On a spraying quadcopter's arm, a round carbon tube of 50 mm, a motor controller in a flat-bottomed case must sit firmly through vibration, rain and washing; its load is little more than its own weight, well under 1 kg. With x = 0 at a 20 mm cable hole in the top of the tube and x toward the motor, the case's floor lies 30 mm above the tube's axis and is held by M3 screws at x = 6 and 44, y = ±18, and the cables must pass straight up into it. A clamp half under the tube brings up M5 screws at x = -4 and 42, y = ±32. We need 1,600 of these mounts a year.

A light load needs a light clamp. The section is a half ring with a 3.5 mm wall, a flat foot 46 mm wide for the case and two ears 7 mm thick for the clamp screws. It is extruded in 6061-T6, sawn to 66 mm, drilled and tapped in a jig and anodised. The same section turned over can serve as the clamp half, so one die makes both.

The ears are tapped M5, so the screws go in from below without nuts. Each ear stops 1 mm short of the tube's mid-plane, and the slit lets the pair draw tight.

The foot is solid down to the tube. At y = 18 that leaves almost 13 mm of metal, enough for 6.5 mm of M3 thread without breaking through. A 20 mm hole in line with the tube's lets lugs and plugs rise into the case. It stays 7 mm clear of the nearest M3 thread.

The part in build123d (millimetres):

```python
"""Controller saddle. Here x = 0 is the motor's axis, so the cable hole, the brief's x = 0, lies at x = -164; z = 0 is the tube's axis."""

from build123d import *

PITCH = {3: 0.5, 4: 0.7, 5: 0.8, 6: 1.0, 8: 1.25}
TAP_DRILL = {3: 2.5, 4: 3.3, 5: 4.2, 6: 5.0, 8: 6.8}
TUBE_D = 50
SEAT_Z, SLIT, CLAMP_W, CLAMP_EAR, CLAMP_FOOT, CLAMP_WALL = 30, 2, 76, 7, 46, 3.5
CLAMP_SCREW_Y = 32
CLAMP_THREAD = 6.5
ESC_SADDLE, ESC_CLAMP_X = (-178, -112), (-168, -122)
ESC_FIX = [(x, y) for x in (-158, -120) for y in (-18, 18)]
ESC_CABLE_X = -164
ESC_CABLE_D = 20
DOWN = (Align.CENTER, Align.CENTER, Align.MAX)


def at(point, way=(0, 0, 1)):
    """A place whose z points along way."""
    return Plane(point, z_dir=way).location


def lifted(points, z, way=1):
    return [at((x, y, z), (0, 0, way)) for x, y in points]


def drill(places, d, depth):
    with Locations(*places):
        Cylinder(d / 2, depth, align=DOWN, mode=Mode.SUBTRACT)


def tap(places, d, depth):
    """Blind threads, drilled three pitches deeper."""
    drill(places, d, depth)
    drill(places, TAP_DRILL[d], depth + 3 * PITCH[d])


def both(half):
    return (-half, half)


def rounded(points):
    """A face from corners (x, y) or (x, y, radius)."""
    with BuildSketch() as outline:
        area = sum(a[0] * b[1] - a[1] * b[0] for a, b in zip(points, points[1:] + points[:1]))
        Polygon(*[p[:2] for p in points[::1 if area > 0 else -1]], align=None)
        for x, y, r in (p for p in points if len(p) == 3):
            fillet(outline.vertices().sort_by_distance((x, y, 0))[0], r)
    return outline.sketch


def clamp_section():
    """Half a tube clamp, in y and z, with a flat back."""
    with BuildSketch() as section:
        Circle(TUBE_D / 2 + CLAMP_WALL)
        add(rounded([(-CLAMP_FOOT / 2, 0), (CLAMP_FOOT / 2, 0), (CLAMP_FOOT / 2, SEAT_Z, 1.5), (-CLAMP_FOOT / 2, SEAT_Z, 1.5)]))
        with Locations((0, (SLIT + CLAMP_EAR) / 2)):
            RectangleRounded(CLAMP_W, CLAMP_EAR, 1)
        Circle(TUBE_D / 2, mode=Mode.SUBTRACT)
        with Locations((0, SLIT / 2)):
            Rectangle(2 * CLAMP_W, CLAMP_W, align=(Align.CENTER, Align.MAX), mode=Mode.SUBTRACT)
    return section.sketch


ESC_SCREWS = [(x, y) for x in ESC_CLAMP_X for y in both(CLAMP_SCREW_Y)]


def length_of(section, span):
    with BuildPart() as bar:
        with BuildSketch(Plane.YZ.offset(span[0])):
            add(section)
        extrude(amount=span[1] - span[0])
    return bar.part


with BuildPart() as saddle:
    add(length_of(clamp_section(), ESC_SADDLE))
    drill(lifted(ESC_SCREWS, SLIT / 2, -1), 5, CLAMP_EAR)
    tap(lifted(ESC_FIX, SEAT_Z), 3, CLAMP_THREAD)
    drill(lifted([(ESC_CABLE_X, 0)], SEAT_Z), ESC_CABLE_D, 12)

result = saddle.part
```
